Please design the rear closure of a submerged motor housing. It seals the tube, carries two cable sockets and leads 42 W of motor heat into the bracket behind. The datum is the tube's rear rim, and distances run aft.

The tube's bore is 43 mm, and the motor ends 31 mm inside. A V-ring at the rim needs backing out to 64 mm diameter. A plastic guard ring, bore 54.6 and 1.5 thick, must be clamped against the bracket. The bracket runs from 3 to 15 mm and has a 38 mm bore. Six M3 screws on a 49 mm circle pass through it into the tube.

The sockets go in from inside: M12 with flats at 10.5 and a 16.5 mm collar, M8 with flats at 7 and a 12.5 mm collar. Each has 17 mm of thread, of which nut and plug need 11. The nuts are 15 and 10 mm across flats. We also need an M4 port for leak tests. Sewage outside; 100 a year.

One turned piece of 6061 does the sealing and carries the heat. Its front spigot is 42.96 mm, with a groove for a 40 × 2 O-ring. Its rear spigot is 37.96 mm and fills the bracket's bore over the full 12 mm. Thermal paste fills the 0.02 mm gap round it, which gives the heat a wide contact besides the flange.

The flange is 64 mm across and 1.5 thick, to back the V-ring. A 54.5 mm step behind it, also 1.5 mm long, centres the guard ring, which the bracket then clamps.

The end wall is 6 mm thick, because 17 mm of thread less the 11 needed outside leaves just that. The M12 socket sits 8 mm off centre and the M8 socket 10.5 mm on the other side. Both collars fit the 34 mm hollow, and the nuts clear each other. The milled holes have flats, so the sockets can't turn when plugs are tightened. The test port sits beside them. The cap is hard-anodised. A 50 µm coat adds about 0.05 mm to a diameter, more than the spigots' 0.04 mm of play, so they are turned to 42.91 and 37.91 mm, and the sizes above hold after anodising.

The model, in FreeCAD:

```python
"""Pod cap. z runs aft from the front end of its spigot; the tube's rear rim is at z = 9."""

import math
import FreeCAD as App
import Part
from FreeCAD import Vector

LENGTH = 590
CLEAR = {2: 2.4, 2.5: 2.9, 3: 3.4, 4: 4.5, 5: 5.5, 6: 6.6}
SLIP = 0.04  # taken off a spigot or shaft that slides into its bore
BRACKET_Y = 42
POD_PCD = 49
POD_CAP_Y = 524
PHASE_SOCKET_AT, HALL_SOCKET_AT, POD_PLUG_AT = (8, 0), (-10.5, 0), (-3.5, 12.5)  # on the pod cap
SOCKET_FLATS = {12: 10.5, 8: 7}
POD_CAP_WALL = 6
PHASE_PLUG, HALL_PLUG = (12, 16, 23, 24), (8, 10.5, 15, 18)  # thread, nut, height of the lead, length of its nose
POD_CAP = [(34, 0, 0.5), (43 - SLIP, 0, 0.8), (43 - SLIP, 3.3), (40, 3.3), (40, 6), (43 - SLIP, 6), (43 - SLIP, 9), (64, 9, 0.3), (64, 10.5, 0.3), (54.5, 10.5), (54.5, 12, 0.3),
           (38 - SLIP, 12), (38 - SLIP, 24, 0.5), (0, 24), (0, 24 - POD_CAP_WALL), (34, 24 - POD_CAP_WALL)]


def polar(r, angle):
    return Vector(r * math.cos(math.radians(angle)), r * math.sin(math.radians(angle)), 0)


def bolt_circle(d, count, start=0):
    return [polar(d / 2, start + 360 * k / count) for k in range(count)]


def half_section(rows):
    """Points in the xz plane round a turned outline, with its chamfers."""
    points, corners = [], [Vector(row[0] / 2, 0, row[1]) for row in rows]
    for k, (row, corner) in enumerate(zip(rows, corners)):
        if len(row) == 3:
            for other in (corners[k - 1], corners[(k + 1) % len(rows)]):
                points.append(corner + (other - corner).normalize() * row[2])
        else:
            points.append(corner)
    return points


def turn(rows):
    points = half_section(rows)
    profile = Part.Face(Part.makePolygon(points + points[:1]))
    return profile.revolve(Vector(0, 0, 0), Vector(0, 0, 1), 360)


def socket_hole(d):
    """The panel cut-out, with two flats, of an IEC 61076-2 socket."""
    radius, flat, r = d / 2 + 0.1, (SOCKET_FLATS[d] + 0.1) / 2, 2.1
    # centre of the corner fillet, and its direction from the middle
    u = flat - r
    v = math.sqrt((radius - r) ** 2 - u ** 2)
    a = math.degrees(math.atan2(v, u))
    half = Part.Wire([
        Part.LineSegment(Vector(flat, -v, 0), Vector(flat, v, 0)).toShape(),
        Part.Arc(Vector(flat, v, 0), Vector(u, v, 0) + polar(r, a / 2), polar(radius, a)).toShape(),
        Part.Arc(polar(radius, a), Vector(0, radius, 0), polar(radius, 180 - a)).toShape(),
        Part.Arc(polar(radius, 180 - a), Vector(-u, v, 0) + polar(r, 180 - a / 2), Vector(-flat, v, 0)).toShape(),
    ])
    other = half.rotated(Vector(0, 0, 0), Vector(0, 0, 1), 180)
    return Part.Face(Part.Wire(half.Edges + other.Edges))


face = LENGTH - BRACKET_Y - POD_CAP_Y
cap = turn(POD_CAP)
holes = [Part.makeCylinder(CLEAR[3] / 2, 3, p + Vector(0, 0, 9)) for p in bolt_circle(POD_PCD, 6)]
for d, at in ((PHASE_PLUG[0], PHASE_SOCKET_AT), (HALL_PLUG[0], HALL_SOCKET_AT)):
    sketch = socket_hole(d).translated(Vector(*at, face - POD_CAP_WALL))
    holes.append(sketch.extrude(Vector(0, 0, POD_CAP_WALL)))
holes.append(Part.makeCylinder(4 / 2, POD_CAP_WALL, Vector(*POD_PLUG_AT, face - POD_CAP_WALL)))  # M4, for the leak test

result = cap.cut(holes)
Part.show(result)
```
